- Keeps a drone's two rear legs from spreading when it lands.
- Each end lies in a split plastic socket with a 20.2 mm bore. The bores end at 207.7 mm either side of the middle.
- An M4 bolt passes through each socket at 194.2 mm from the middle and clamps the socket's halves on the bar.
- Hard landing on one side: about 300 N of pull, or the same in push.
- It comes out sideways for service.
- Wet grass, grit, -40 to 50 °C.
- 100 a year.

The sockets settle the outside diameter, 20 mm, and leave the choice between rod and tube. Pull is no problem: 300 N over the 74 mm² left at a bolt hole of a 1.5 mm wall is 4 MPa. In push, a 388 mm length of that tube would buckle at about 17 kN. A solid rod would weigh 3.6 times as much and gain nothing. I don't go thinner, since the wall must stand the squeeze of the clamped socket.

Stock 6061-T6 tube is sawn to 414.4 mm, half a millimetre short of each bore's end, so that it doesn't bottom before the bolt holes line up. Two 4.5 mm cross holes are drilled in one jig, which keeps them parallel, and 13 mm from the ends. Anodising keeps off the wet.

The model, in CadQuery:

```python
"""Rear crossbar."""

import math
import cadquery as cq

SIDES = (1, -1)
CLEAR = {3: 3.4, 4: 4.5, 5: 5.5, 6: 6.6}  # ISO 273, medium


def sin(degrees):
    return math.sin(math.radians(degrees))


def cos(degrees):
    return math.cos(math.radians(degrees))


WHEELBASE, ROTOR_BEARING = 2040, 41.5
ROTOR_X = WHEELBASE / 2 * cos(ROTOR_BEARING)
ARM_Z, ARM_ANGLE, ARM_LENGTH = 560, 39, 669  # the length runs from the hinge's mating face to the rotor
ROOT_X = ROTOR_X - ARM_LENGTH * cos(ARM_ANGLE)
FRAME_H, PLATE_T = 70, 2.5
FRAME_LOW = ARM_Z - FRAME_H / 2
FLOOR_Z = FRAME_LOW - PLATE_T
SOCKET_AT = -74
LEG_LEAN = 10.5
BAR_D, BAR_WALL, BAR_ZS = 20, 1.5, {-1: 212, 1: 240}
TEE_BAR_END = 20
TEE_BOLT_X = 33

leg_run = (FLOOR_Z - BAR_ZS[1]) / cos(LEG_LEAN)  # down the leg from its socket to the bar
tee_x = ROOT_X + (SOCKET_AT + leg_run * sin(LEG_LEAN)) * cos(ARM_ANGLE)

bar = (
    cq.Workplane("YZ")
    .circle(BAR_D / 2)
    .circle(BAR_D / 2 - BAR_WALL)
    .extrude(tee_x - TEE_BAR_END, both=True)
)
bolt_holes = (
    cq.Workplane("XZ")
    .pushPoints([(s * (tee_x - TEE_BOLT_X), 0) for s in SIDES])
    .circle(CLEAR[4] / 2)
    .extrude(BAR_D, both=True)
)

result = bar.cut(bolt_holes)
```
